A wire feeder sits on a robot's elbow, but its box is bigger than the pad there. This part carries the box. Datum: the centre of the box's floor; x forward, in mm.

1. Box: sheet-metal floor, 184 long in x and 140 wide, resting on the part.
2. Pad below: from x −11 to 73 and 120 wide, with four M6 threads at x 3 and 63, y ±50. Their screws also pass through the box's floor.
3. An inner wall of the feeder is held by two M4 screws at x ±70, y 25, put in from above. The one at x 70 is over the pad, and no nut can be held there.
4. Load: 150 N, which may act at the rear end.
5. Dusty workshop, within reach of hands.
6. 300 a year.

The box overhangs the pad to the rear, and a thin floor alone would flex there. A flat S235 plate under all of it is enough: laser-cut, tapped, tumbled and powder-coated.

It is 196 by 148 mm, a rim of 6 and 4 mm beyond the box. At the pad's rear edge 87 mm overhang. With all 150 N at the end, 5 mm thickness gives 150 × 87 / (148 × 5² / 6) = 21 MPa.

The same 5 mm holds M4 threads of 1.25 diameters, so the wall's two screws need no nuts. Four 6.6 mm holes pass the M6 screws down to the pad. The corners are R 5.

The model, in FreeCAD:

```python
"""Feeder plate. Its underside is at z = 0, so the box's floor rests at z = 5; x and y are the brief's."""

import FreeCAD as App
import Part
from FreeCAD import Vector

CLEAR = {3: 3.4, 4: 4.5, 5: 5.5, 6: 6.6, 8: 9, 10: 11, 12: 13.5, 16: 17.5}


def corners(u, v):
    return [(u, v), (-u, v), (-u, -v), (u, -v)]


def holes(at, d):
    """Drilled through the plate. Tapped holes stand at their major diameter."""
    return [Part.makeCylinder(d / 2, FEEDER_PLATE_T + 2, Vector(x, y, -1)) for x, y in at]


FEEDER_SCREWS = [(232 + u, v) for u, v in corners(30, 50)]
FEEDER_X = 199
FEEDER_L = 184
FEEDER_W = 140
FEEDER_PLATE_T = 5
CHASSIS_SCREWS = [(-70, 25), (70, 25)]

FEEDER_BOLTS = [(x - FEEDER_X, y) for x, y in FEEDER_SCREWS]

length, width = FEEDER_L + 12, FEEDER_W + 8
plate = Part.makeBox(length, width, FEEDER_PLATE_T, Vector(-length / 2, -width / 2, 0))
uprights = [e for e in plate.Edges if abs(e.CenterOfMass.z - FEEDER_PLATE_T / 2) < 1e-6]
plate = plate.makeFillet(5, uprights)

result = plate.cut(holes(FEEDER_BOLTS, CLEAR[6]) + holes(CHASSIS_SCREWS, 4))
Part.show(result)
```
